- Sits in the bottom of a drone's hull. It carries the power board and leads outside air to a cooling fan.
- Datum: hull centre at the waist; y aft, z up.
- Belly inside: gently curved, about z -101 at the vents; surface data supplied.
- Four 5 mm pegs stand up through the belly at (±33, ±52), ending at z -96.5.
- Air comes in through slots 48 mm long, over 23 mm fore and aft, centred on y -52. It leaves through the same pattern at y +52, which must stay open.
- Board: underside at z -90, M3 screws at (±54, 54) and (±54, -24), undone for service.
- Fan: 40 mm square, underside at z -92, centred on (0, -52), 2.9 mm tapping screws at 32 mm pitch.
- Board and what stands on it: 0.4 kg at most, pressing with 29 N at landing.
- 40 a year.

The frame joins a curved floor to two flat levels and includes an air duct. PA12 powder printing makes that in one piece, with its underside shaped to the belly for bonding.

A ring 7 mm wide links four 9 mm posts, so they keep their pitch while the glue sets. The posts have 4 mm holes for threaded inserts, because the board comes out for service and screws in bare nylon would wear it. The fan's tapping screws get 2.3 mm holes.

Round the front vent stands a box of 56 × 41 mm with 1.5 mm walls and a 2 mm roof. Its 37 mm opening lies under the fan, so the fan draws from outside and not from the hull. The ring is cut away over the rear vent.

The peg holes are 5.3 mm wide. On one side they are 1 mm longer sideways, which takes up error in the pegs' spacing across the hull. Fore and aft the pegs stand 104 mm apart, and there plain 5.3 mm holes would take up only 0.3 mm, which a print's usual error of 0.3% uses up alone. So the two front holes are also 1 mm longer fore and aft, which takes up 0.8 mm. One rear hole stays round and fixes the frame's place.

CAD program (CadQuery, mm):

```python
"""Floor frame. Bonded into the belly on the four pegs that stand up through it: four posts for the power board, and a plenum between the front vent and the fan."""

import math
import cadquery as cq

BOND = 0.15  # glue line
INSERT_HOLE = 4
PEG, PEG_PLAY, PEG_SLOT = 5, 0.3, 1  # printed pegs that locate bonded fittings; of a distant pair one lies in a slot
ARM_AZIMUTHS = (0, 60, 120, 180, 240, 300)
HULL_HOLLOW_R, HULL_FLARE, HULL_FULLNESS = 160, 5.13, 2.5
HULL_TOP = ((-60, 54), (0, 57), (60, 54), (100, 48.5), (130, 42), (160, 34), (190, 27.5), (215, 24))
HULL_BELLY = ((-40, 103.5), (0, 104), (40, 103.5), (65, 101.5), (90, 95), (120, 79), (145, 58), (165, 42), (190, 27.5), (215, 22))
HULL_SECTIONS = ((200, 6.1), (193, 7.2), (185, 8.6), (176, 10.2), (166, 12), (155, 13.8), (143, 15.8), (130, 17.7), (116, 19.6), (102, 21.2),
                 (88, 22.7), (74, 24), (60, 25.3), (46, 26.5), (33, 27.5), (21, 28.4), (11, 29.2), (4, 29.7), (0, 30))
BELLY_DRAFT = 0.05  # the share of its curve that the belly loses at the waist, so that it leaves the plug
SWELL_X, SWELL_LONG, SWELL_WIDE, SWELL_DEEP = 140, 52, 55, 13
SHELL_WALL = 1.6
LINING = -SHELL_WALL - BOND  # where bonded fittings meet the inside of the skin
VENT_Y = 52
HOOD_L = 36
HOOD_PEG_X = 33
PLENUM = (56, 41)
BOARD_Y = 15
BOARD_Z = -90
POST_PITCH = (108, 78)
FAN = 40
FAN_PITCH = 32
FAN_Z = -92


def polar(radius, angle, centre=(0, 0)):
    return (centre[0] + radius * math.cos(math.radians(angle)), centre[1] + radius * math.sin(math.radians(angle)))


def spaced(points, count):
    """Points at even steps along a fine polyline, and the step."""
    run = [0]
    for a, b in zip(points, points[1:]):
        run.append(run[-1] + math.dist(a, b))
    inner = []
    for k in range(1, count):
        s = run[-1] * k / count
        i = sum(r <= s for r in run) - 1
        share = (s - run[i]) / (run[i + 1] - run[i])
        inner.append(tuple(a + (b - a) * share for a, b in zip(points[i], points[i + 1])))
    return [points[0], *inner, points[-1]], run[-1] / count


def curve(rows):
    """A smooth function through rows of (x, value)."""
    spline = cq.Edge.makeSpline([cq.Vector(x, v, 0) for x, v in rows], parameters=[x for x, _ in rows])
    return lambda x: spline.positionAt(x, mode="parameter").y


top_height = curve(HULL_TOP)
belly_depth = curve(HULL_BELLY)


def hull_width(x, y):
    """0 on the ridge of an arm stub, 1 on the star-shaped waist line."""
    return (math.hypot(x, y) / HULL_HOLLOW_R) ** HULL_FLARE * abs(math.sin(3 * math.atan2(y, x)))


def hull_ridge(x, y, side):
    """The height (side 1) or depth (side -1) of the hull's ridge at this radius; the belly swells at its left and right."""
    if side > 0:
        return top_height(math.hypot(x, y))
    swell = max(1 - ((abs(x) - SWELL_X) / SWELL_LONG) ** 2 - (y / SWELL_WIDE) ** 2, 0)
    return belly_depth(math.hypot(x, y)) + SWELL_DEEP * swell ** 2


def hull_profile(side):
    """Where the hull's curve starts at the waist, and its height from there to the ridge."""
    start = BELLY_DRAFT if side < 0 else 0
    return start, (1 + start ** HULL_FULLNESS) ** (1 / HULL_FULLNESS) - start


def hull_point(x, y, side=1):
    start, full = hull_profile(side)
    share = (max(1 - hull_width(x, y) ** HULL_FULLNESS, 0) + start ** HULL_FULLNESS) ** (1 / HULL_FULLNESS) - start
    return (x, y, side * hull_ridge(x, y, side) * share / full)


def hull_normal(x, y, z, side=1):
    start, full = hull_profile(side)

    def level(x, y, z):
        return hull_width(x, y) ** HULL_FULLNESS + (start + full * abs(z) / hull_ridge(x, y, side)) ** HULL_FULLNESS

    d = 0.01
    return cq.Vector(level(x + d, y, z) - level(x - d, y, z), level(x, y + d, z) - level(x, y - d, z), level(x, y, z + d) - level(x, y, z - d)).normalized()


def hull_rib(spine, rim, side, flat):
    """Points from the waist at rim up to the ridge over spine, each with the way in which it grows; flat keeps that way in the rib's plane."""
    shares = [round(math.cos(k * math.pi / 160), 12) ** (2 / HULL_FULLNESS) for k in range(1, 81)]
    points, step = spaced([(*rim, 0), *(hull_point(*(a + (b - a) * f for a, b in zip(spine, rim)), side) for f in shares)], 12)
    across, rib = (cq.Vector(*rim, 0) - cq.Vector(*spine, 0)).normalized(), []
    for point in points:
        normal = hull_normal(*point, side)
        way = across * normal.dot(across) + cq.Vector(0, 0, normal.z) if flat else normal
        rib.append((cq.Vector(*point), way * (1 / way.dot(normal))))
    return rib, step


def hull_sector(azimuth, out):
    """One sixth of the belly's skin and its mouth: a loft through rings that fold from the stub's mouth to the hollows between the arms."""
    rings = []
    for k, (spine, angle) in enumerate(HULL_SECTIONS):
        radius = HULL_HOLLOW_R / math.sin(math.radians(3 * angle)) ** (1 / HULL_FLARE)
        foot, ring = polar(spine if k else radius * math.cos(math.radians(angle)), azimuth), []
        for side, hand in ((1, 1), (1, -1), (-1, -1), (-1, 1)):
            rib, step = hull_rib(foot, polar(radius, azimuth + hand * angle), side, k == 0)
            points = [point + way * out for point, way in rib]
            lead = (points[-1] * 3 - points[-2] * 4 + points[-3]) * 0.5
            ring.append(cq.Edge.makeSpline(points, [cq.Vector(0, 0, side * step), lead], parameters=list(range(13)), scale=False))
        rings.append(ring)
    skin = cq.Solid.makeLoft([cq.Wire.assembleEdges(ring) for ring in rings])
    return [f for f in skin.Faces() if f.geomType() != "PLANE" and f.Center().z < 0], rings[0][2:]


def hull(out=0.0):
    """The solid core below the waist, grown by out."""
    sectors = {pattern: hull_sector(pattern, out) for pattern in (0, 60)}
    faces, waist = [], []
    for azimuth in ARM_AZIMUTHS:
        pattern = 60 if azimuth % 180 else 0
        sheets, mouth = sectors[pattern]
        sill = cq.Edge.makeLine(mouth[0].startPoint(), mouth[1].startPoint())
        turn = cq.Location((0, 0, 0), (0, 0, 1), azimuth - pattern)
        faces += [f.moved(turn) for f in (*sheets, cq.Face.makeFromWires(cq.Wire.assembleEdges([*mouth, sill])))]
        waist += [e.moved(turn) for e in (sill, *(e for f in sheets for e in f.Edges() if abs(e.positionAt(0.5).z) < 1e-4))]
    faces.append(cq.Face.makeFromWires(cq.Wire.assembleEdges(waist)))
    return cq.Solid.makeSolid(cq.Shell.makeShell(faces))


HOOD_PEGS = [(sx * HOOD_PEG_X, sy * VENT_Y) for sy in (1, -1) for sx in (-1, 1)]

board = cq.Workplane("XY", origin=(0, BOARD_Y, BOARD_Z))
rim = cq.Workplane("XY", origin=(0, BOARD_Y, BOARD_Z - 3))
fan = cq.Workplane("XY", origin=(0, -VENT_Y, FAN_Z))
pocket = cq.Workplane("XY", origin=(0, -VENT_Y, FAN_Z - 2))
pegs = cq.Workplane("XY", origin=(0, 0, FAN_Z))

plenum = (
    fan.rect(*PLENUM).extrude(-20).edges("|Z").fillet(4)
    .cut(fan.circle(FAN / 2 - 1.5).extrude(-20))
)
hollow = (
    pocket.rect(PLENUM[0] - 3, PLENUM[1] - 3).extrude(-20).edges("|Z").fillet(2.5)
    .cut(pocket.rarray(FAN_PITCH, FAN_PITCH + 4, 2, 2).slot2D(11, 7, 90).extrude(-20))
)

frame = (
    rim.rect(POST_PITCH[0] + 7, POST_PITCH[1] + 7).extrude(-20).edges("|Z").fillet(4)
    .cut(rim.rect(POST_PITCH[0] - 7, POST_PITCH[1] - 7).extrude(-20))
    .union(rim.center(0, -POST_PITCH[1] / 2 - 5).rect(FAN - 10, 10).extrude(-20))
    .cut(rim.center(0, VENT_Y - BOARD_Y).rect(PLENUM[0], HOOD_L).extrude(-20))  # leaves the rear vent free
    .union(cq.Workplane("XY", origin=(0, 0, BOARD_Z - 3)).pushPoints(HOOD_PEGS).circle(PEG / 2 + 3.5).extrude(-20))
    .union(board.rarray(*POST_PITCH, 2, 2).circle(4.5).extrude(-20))
    .union(plenum)
    .cut(hollow)
    .cut(pegs.pushPoints(HOOD_PEGS[:1]).circle((PEG + PEG_PLAY) / 2).extrude(-20))  # fixes the frame's place
    .cut(pegs.pushPoints(HOOD_PEGS[1:2]).slot2D(PEG_SLOT + PEG + PEG_PLAY, PEG + PEG_PLAY).extrude(-20))
    .cut(pegs.pushPoints(HOOD_PEGS[2:3]).slot2D(PEG_SLOT + PEG + PEG_PLAY, PEG + PEG_PLAY, 90).extrude(-20))
    .cut(
        pegs.pushPoints(HOOD_PEGS[3:]).rect(PEG + PEG_PLAY + PEG_SLOT, PEG + PEG_PLAY + PEG_SLOT).extrude(-20)
        .edges("|Z").fillet((PEG + PEG_PLAY) / 2)  # longer both ways
    )
    .intersect(cq.Workplane(obj=hull(LINING)))
    .cut(board.rarray(*POST_PITCH, 2, 2).circle(INSERT_HOLE / 2).extrude(-10))
    .cut(fan.rarray(FAN_PITCH, FAN_PITCH, 2, 2).circle(1.15).extrude(-14))
)

result = frame
```
